- Closes one long side of a floor robot and covers its drive wheel. It must come off quickly for a wheel change and stay put against shoes and door frames.
- Datum: the panel's outer face, its middle, and its lower edge.
- Ends: the neighbouring covers, 2 mm thick and flush with the outer face, begin 190.5 mm from the middle.
- Above: a plate with its underside at 265 mm. It has 4.5 mm holes at the middle and 130 mm either side, 13 mm behind the face.
- Below: a base plate, its top 1 mm under the panel's lower edge and its edge 6 mm behind the face, present only from 78 to 131 mm either side of the middle.
- Behind: two frame feet, 30 mm wide, 103 mm either side of the middle and 22 mm behind the face. They stand on the base plate, and their lower edge is rounded to 6 mm.
- The end covers are fitted after this panel, with two screws each from above. The load deck comes last, with six screws, and hides the screws of all the covers.
- One per side, 100 a year, dry rooms.

A flat skin with folded edges is quickest in 2 mm aluminium 5052, laser-cut, folded and powder coated. It is 379 mm long, which leaves a 1 mm seam at each end.

With the deck and both end covers off, one screw should free it, so the rest hooks. Reaching the wheel still takes eleven screws, six in the deck and four in the end covers, so the panel doesn't come off quickly and misses that need. The 20 mm top flange takes two pointed pegs in 4 mm holes at ±130 mm, which rise into the plate above. The panel then swings in until its 12 mm lower lip stands on the base plate. A clinched nut in the middle of the flange takes the single M4 screw from above, which draws the panel up by 1 mm against the upper plate.

Nothing is screwed at the bottom, so the lip holds itself. Its ends run on as small tongues that lie 0.3 mm behind the end covers and can't swing out once these are on. Against kicks, two pads on the lip reach 21.5 mm inwards and meet the rounded lower edge of the frame's feet after about 1.3 mm.

For a quick wheel change the tongues and the screw from above must go. Each pad gets a clinched M4 nut instead, 13 mm behind the face, and the base plate a 4.5 mm hole under it for a screw from below. The robot is blocked up for a wheel change anyway, and these two screws then free the panel with the deck and end covers on. The panel stays down on the base plate, 1 mm lower than its neighbours, and that gap at the top lets the pads swing out.

CAD program (FreeCAD, mm):

```python
"""Side panel."""

import FreeCAD as App
import Part
from FreeCAD import Vector


def pair(x, y=0):
    """Two points, left and right of the middle."""
    return [(-x, y), (x, y)]


CLINCH_HOLE = {3: 4.2, 4: 5.4, 5: 6.4, 6: 8.7}
SHEET, SHEET_BEND = 2, 2  # most folded aluminium
SKIRT = 265
SEAM_Y, SEAM = 190, 1
RELIEF = 2
FLANGE, FLANGE_HOLE, LIP = 20, 13, 12
SIDE_PEGS = (-130, 130)
PEG_HOLE = 4
LATCH, LATCH_PLAY, LIP_PAD = (10, 3), 0.3, 21.5  # the ends of its lip lie behind the end covers, and two pads before the side frame
ARCH = (176, 164)
FRAME_FOOT = 30
FRAME_FOOT_Y = (ARCH[0] + FRAME_FOOT) / 2
EAR = 3


def folded(length):
    """The wall, with the flange on its upper edge and the lip on its lower edge."""
    points = [
        (0, 0), (LIP, 0), (LIP, SHEET), (SHEET, SHEET),
        (SHEET, SKIRT - SHEET), (FLANGE, SKIRT - SHEET), (FLANGE, SKIRT), (0, SKIRT),
    ]
    outline = Part.makePolygon([Vector(-length / 2, y, z) for y, z in points + points[:1]])
    sheet = Part.Face(outline).extrude(Vector(length, 0, 0))
    for y, radius in ((SHEET, SHEET_BEND), (0, SHEET_BEND + SHEET)):
        bends = [e for e in sheet.Edges
                 if abs(e.CenterOfMass.x) < 1e-4 and abs(e.CenterOfMass.y - y) < 1e-4]
        sheet = sheet.makeFillet(radius, bends)
    return sheet


def blind_hole(d, depth, x, y, z):
    return Part.makeCylinder(d / 2, depth, Vector(x, y, z - depth))


def plate(x, y, width, depth, radius=0):
    """A piece of the lip, centred on x, with its near side at y."""
    piece = Part.makeBox(width, depth, SHEET, Vector(x - width / 2, y, 0))
    if radius:
        corners = [e for e in piece.Edges if abs(e.CenterOfMass.z - SHEET / 2) < 1e-4]
        piece = piece.makeFillet(radius, corners)
    return piece


def lip_parts():
    """The pads and latches on a side panel's lip."""
    root, end = SHEET + SHEET_BEND, SEAM_Y - SEAM / 2
    latch_depth = LIP - SHEET - LATCH_PLAY
    parts = []
    for x, y in pair(FRAME_FOOT_Y, root):
        parts.append(plate(x, y, FRAME_FOOT, LIP_PAD - root, EAR))
    for x, y in pair(end + RELIEF, root):
        parts.append(plate(x, y, 4 * RELIEF, LIP - root))
    for x, y in pair(end + RELIEF + LATCH[0] / 2, LIP - latch_depth):
        parts.append(plate(x, y, LATCH[0], latch_depth, LATCH[1]))
    return parts


length = 2 * SEAM_Y - SEAM
panel = folded(length).multiFuse(lip_parts()).removeSplitter()
for d, spots in ((PEG_HOLE, SIDE_PEGS), (CLINCH_HOLE[4], [0])):
    for x in spots:
        panel = panel.cut(blind_hole(d, SHEET, x, FLANGE_HOLE, SKIRT))

result = panel
Part.show(result)
```
